Fat leaves a serving tray by five 8 mm holes in a row, at 15 mm pitch, and has to reach a grease pan that stands to one side. The row runs 8 mm behind a vertical 1.2 mm flange whose lower edge is 5 mm below the tray's underside; from the last hole, the pan's near wall is 58 mm further along the row and its rim about 115 mm below the flange's edge. The fat is warm and sets when it cools, the pan slides out to the front underneath, and 150 pieces are needed each year.

Setting fat wants an open channel that can be reached and wiped, so this is a folded gutter and not a pipe. It is 1.2 mm sheet in 304, cut by laser with two bends, 155 mm long and 38 mm wide.

The front leg is 32 mm tall. It passes up the front of the flange and is welded there, so the channel's floor runs under the flange's edge and fat creeping down the flange still lands inside. The rear leg is 14 mm, and stays below the tray. Mounted at a fall of 4 degrees, the floor drops 155 x sin 4° = 11 mm. The gutter starts 15 mm before the first hole and ends 80 mm past the last, which is 22 mm inside the pan's wall. The lower end is plain. The upper one can't be: from the first hole to that end the floor rises only 15 x sin 4° = 1 mm, so fat that pools or sets deeper than this would run out there and miss the pan. A 1.2 mm wall is therefore welded across the upper end, between the legs. It stands 10 mm high from the floor's underside, which leaves 3 mm to the flange's edge, and holds fat up to 10 - 1.2 + 1 = 9.8 mm deep under the first hole.

CAD program (CadQuery, mm):

```python
"""Drain spout. Leads the fat from the tray's drain holes into the grease pan.

Drawn level: x runs down the channel from its upper end, y to the rear from the front leg's outer face, and z up.
When mounted, the origin lies 1 mm below the flange's edge. Of SPOUT_X, only the difference counts here: the length."""

import cadquery as cq

THIN = 1.21
SPOUT_X = (-705, -550)

spout = (
    cq.Workplane("YZ")
    .polyline([
        (0, 20), (0, -12), (38, -12), (38, 2),
        (38 - THIN, 2), (38 - THIN, -12 + THIN), (THIN, -12 + THIN), (THIN, 20),
    ])
    .close()
    .extrude(SPOUT_X[1] - SPOUT_X[0])
    .edges("|X").edges(">>Z[1]").fillet(THIN)
    .edges("|X").edges("<Z").fillet(2 * THIN)
)

# the wall across the upper end, welded in
wall = (
    cq.Workplane("YZ")
    .polyline([(0, -2), (0, -12), (38, -12), (38, -2)])
    .close()
    .extrude(THIN)
    .edges("|X").edges("<Z").fillet(2 * THIN)
)

result = spout.union(wall)
```
